- Job: closes the front of a cylinder's rear air stage, where the rod passes on into the next stage.
- Rear side: a tube of 28.6 mm bore and 33.3 mm outside, with a 26 x 1.5 mm O-ring.
- Front side: a spacer ring 33.3 mm across, and a guide bushing 15.85 mm in diameter that must centre this head and enters up to 4.5 mm.
- Rod 9.5 mm, with a cup seal 12.7 mm across and 2.4 mm long that must be replaceable.
- Four tie rods with 4.83 mm threads pass on a 28.575 mm square and clamp the stack with 9.5 kN.
- One 1/8 NPT port. It feeds the return stroke and takes the exhaust of the outward stroke.
- The exhaust must hold the piston, with 570 mm² of ring area, to about 200 mm/s. No adjustment is wanted.
- Air up to 10.3 bar, -29 to 82 °C.
- Room 41 mm square; 300 needed yearly.

Speed is fixed here by a hole and not by a valve. At 200 mm/s the ring displaces 570 × 200 = 114 cm³/s, and a 1 mm hole passes about 110 to 125 cm³/s when choked. A 2.5 mm drilling runs 3.9 mm in from the spigot's face, and the 1 mm hole continues to the port. That keeps the fine hole only about 1.8 mm long. The speed still has to be tested.

The head is turned from 37 mm square free-cutting steel, 19.05 mm long with a 4.2 mm spigot, then drilled, taper tapped and zinc plated. The port's 8.8 mm hole is drilled short and finished flat at 10.9 mm with an end mill. Only 2.45 mm of steel is left there to the rod's bore, and a drill's 2.64 mm point would break through and let air past the fine hole.

The bushing's seat is 15.875 mm H7 and 4.5 mm deep. Behind it an open pocket, 12.7 mm wide and 2.8 mm deep, takes the cup, so pulling the bushing frees the seal. The tie holes are 5 mm and clear the threads. Centring is left to the bushing.

The model, in build123d:

```python
"""Rear middle head."""

import math
from collections import namedtuple
from build123d import *

INCH = 25.4
BORE = 1.125 * INCH
EDGE = 0.3  # broken edges
DRILL_ANGLE = 118
Thread = namedtuple("Thread", "name d pitch drill")
TAP_LEAD = 1.5  # pitches at the tip of a bottoming tap; the depths of tapped holes include them
PORT_D, PORT_TAPER, PORT_THREAD_L, PORT_PITCH = 10.24, 1 / 16, 8, INCH / 27
PORT_TAP_L = round(PORT_THREAD_L + TAP_LEAD * PORT_PITCH, 1)
NPT_18 = Thread("1/8-27 NPT", round(PORT_D - PORT_TAPER * PORT_TAP_L / 2, 2), PORT_PITCH, 8.8)
MOUTH = 0.15  # countersink beyond a thread's major diameter, a side


def pattern(u, v):
    """The corners of a centred rectangle."""
    return [(u / 2, v / 2), (-u / 2, v / 2), (-u / 2, -v / 2), (u / 2, -v / 2)]


TIE_PITCH = 1.125 * INCH
TIE_HOLES = pattern(TIE_PITCH, TIE_PITCH)
HEAD_W = 37
HEAD_CORNER = 0.4
HEAD_L = 0.75 * INCH
SPIGOT_D, SPIGOT_L = BORE - 0.08, 4.2
TUBE_GROOVE_D, TUBE_GROOVE_W, TUBE_GROOVE_Z = 26.2, 2, -2.1
PORT_Z = 0.25 * INCH
PORT_DRILL_L = 10.9
AIR_D, AIR_X, AIR_L = 2.5, 8.8, 3.9  # from the rear stage's front chamber toward the port
ORIFICE_D = 1  # on from there into the port: holds the rear stage to the rated speed
TIE_CLEAR_D = 5
TIE_MOUTH = 0.4
ROD_CLEAR_D = 10.3
CENTRE_SEAT_D = 0.625 * INCH
BUSH_SEAT_L = 4.5
BUSH_SEAT_Z = HEAD_L - BUSH_SEAT_L
ROD_CUP_D = 0.5 * INCH
ROD_CUP_ROOM = 2.8


def point(d):
    """The length of a twist drill's point."""
    return d / 2 / math.tan(math.radians(DRILL_ANGLE / 2))


DOWN = (Align.CENTER, Align.CENTER, Align.MAX)


def bored(d, depth, mouth=0.0):
    Cylinder(d / 2, depth, align=DOWN, mode=Mode.SUBTRACT)
    if mouth:
        Cone(d / 2, d / 2 + mouth, mouth, align=DOWN, mode=Mode.SUBTRACT)


def drilled(d, depth):
    bored(d, depth)
    with Locations((0, 0, -depth)):
        Cone(0, d / 2, point(d), align=DOWN, mode=Mode.SUBTRACT)


def half_section(*corners):
    """A sketch to revolve about Z, from corners given as (diameter, z)."""
    with BuildSketch(Plane.XZ) as sketch:
        with BuildLine():
            Polyline(*[(d / 2, z) for d, z in corners], close=True)
        make_face()
    return sketch.sketch


def groove(inner, outer, middle, width):
    low, high = middle - width / 2, middle + width / 2
    revolve(half_section((inner, low), (outer, low), (outer, high), (inner, high)), Axis.Z, mode=Mode.SUBTRACT)


def rims(part, *places):
    """The circular edges about Z at each (diameter, z)."""
    circles = part.edges().filter_by(GeomType.CIRCLE)
    return [e for e in circles for d, z in places if abs(2 * e.radius - d) < 1e-3 and (e.arc_center - Vector(0, 0, z)).length < 1e-3]


def flat_face(z, way):
    return Plane((0, 0, z), x_dir=(1, 0, 0), z_dir=(0, 0, way))


SPIGOT_FACE = flat_face(-SPIGOT_L, -1)
PORT_FACE = Plane((HEAD_W / 2, 0, PORT_Z), z_dir=(1, 0, 0))


def head_body(head, length):
    """Square bar with the tube's spigot, its O-ring groove and the port."""
    with BuildSketch() as bar:
        RectangleRounded(HEAD_W, HEAD_W, HEAD_CORNER)
    extrude(bar.sketch, length)
    Cylinder(SPIGOT_D / 2, SPIGOT_L, align=DOWN)
    chamfer(rims(head, (SPIGOT_D, -SPIGOT_L)), EDGE)
    groove(TUBE_GROOVE_D, SPIGOT_D + 1, TUBE_GROOVE_Z, TUBE_GROOVE_W)
    with Locations(PORT_FACE):
        bored(NPT_18.drill, PORT_DRILL_L)
        Cone((PORT_D - PORT_TAPER * PORT_TAP_L) / 2, PORT_D / 2, PORT_TAP_L, align=DOWN, mode=Mode.SUBTRACT)
        Cone(PORT_D / 2 - MOUTH, PORT_D / 2 + MOUTH, 2 * MOUTH, align=DOWN, mode=Mode.SUBTRACT)


def rod_way(seat):
    """The bushing's seat, the rod cup's pocket and the rod's clearance."""
    with Locations(flat_face(HEAD_L, 1)):
        bored(seat, BUSH_SEAT_L, EDGE)
        bored(ROD_CLEAR_D, HEAD_L + SPIGOT_L)
    with Locations(flat_face(BUSH_SEAT_Z, 1)):
        bored(ROD_CUP_D, ROD_CUP_ROOM, EDGE)


def air_way():
    with Locations(SPIGOT_FACE), Locations((AIR_X, 0)):
        drilled(AIR_D, AIR_L)
        bored(ORIFICE_D, SPIGOT_L + PORT_Z)


def tie_holes(length):
    with Locations(flat_face(0, -1), flat_face(length, 1)), Locations(*TIE_HOLES):
        bored(TIE_CLEAR_D, length, TIE_MOUTH)


with BuildPart() as head:
    head_body(head, HEAD_L)
    rod_way(CENTRE_SEAT_D)
    air_way()
    tie_holes(HEAD_L)

result = head.part
```
